- Frames each eye of a robot's face and holds the eye's white insert.
- Datum: the eye's centre; depths run inward, square to the eye.
- The face has an oval seat, 77.2 × 81.2 mm at 4 mm deep. Its wall slopes inward at 26° to a flat floor 9.1 mm deep. The ring is glued into it from the front, with a gap of 0.1 mm.
- The floor has an oval window of 63.6 × 67.6 mm, for the display on the insert's back.
- The insert is glued into the ring from behind, before the ring goes into the face, and is 62 × 66 mm. Its face is part of a ball of 150 mm radius, whose top lies 0.5 mm deep.
- The ring should stand slightly proud, so that fingers meet it before the insert.
- Children poke it with up to 30 N.
- Left and right seats are alike. 600 a year in all.

The seat, less 0.1 mm all round for the glue, gives the outside: an oval cone at 26° that centres itself and carries a poke into the face. I mould the ring in grey ABS, with the colour in the plastic, so scratches do not show as they would in paint.

Its front belongs to a ball of the same 150 mm radius as the insert's, but 1.5 mm further out, so the ring stands proud of the insert's edge and the two curves stay parallel. Front and cone meet at the widest edge, and there the mould parts.

The ring guards only that edge. Its highest point lies 2.2 mm deep, while the insert rises to 1.4 mm and the display, which fills a hole in the insert's middle, to 2 mm. So a finger aimed at the middle meets the display first; no ring round so wide an opening can prevent that. The display is screwed to the insert and passes the poke on to it. Nothing behind the insert stops it, so its glue must carry the 30 N. Over about 200 × 5 mm that is 0.03 N/mm², which is little for a glue.

The opening is 62 × 66 mm in front and widens by 1° toward the back, which lets the insert in and the core out.

Left solid, the ring would be up to 7 mm thick and would sink. A groove in the back, 2 mm wide and 3 mm deep, thins it. The oval is symmetrical, so one mould serves both eyes.

CAD program (CadQuery, mm):

```python
"""Eye ring."""

from math import radians, tan
import cadquery as cq

TAPER = 1
EYE_OVAL = (38.5, 40.5)
EYE_WHITE = (31, 33)
EYE_CROWN = 150
EYE_EDGE = 4
EYE_SEAT = 9
EYE_TAPER = 26


def oval(radii, z, grow=0):
    return cq.Workplane("XY", origin=(0, 0, z)).ellipse(radii[0] + grow, radii[1] + grow)


def oval_loft(radii, bottom, top, grow_bottom, grow_top):
    """A tapered oval plug from bottom to top."""
    return (
        oval(radii, bottom, grow_bottom)
        .workplane(offset=top - bottom)
        .ellipse(radii[0] + grow_top, radii[1] + grow_top)
        .loft(combine=False)
    )


def eye_dish():
    """The seat of an eye's ring."""
    slope = tan(radians(EYE_TAPER))
    return oval_loft(EYE_OVAL, -EYE_SEAT, 3, (EYE_EDGE - EYE_SEAT) * slope, (EYE_EDGE + 3) * slope)


def crown(top):
    """The ball that rounds an eye's face."""
    return cq.Workplane("XZ", origin=(0, 0, top - EYE_CROWN)).sphere(EYE_CROWN)


draft = tan(radians(TAPER))
opening = oval_loft(EYE_WHITE, -EYE_SEAT, 3, EYE_SEAT * draft, -3 * draft)

# cored from behind
core = (
    oval(EYE_WHITE, -EYE_SEAT, 3.8)
    .ellipse(EYE_WHITE[0] + 1.8, EYE_WHITE[1] + 1.8)
    .extrude(3)
)

result = eye_dish().cut(opening).cut(core).intersect(crown(1))
```
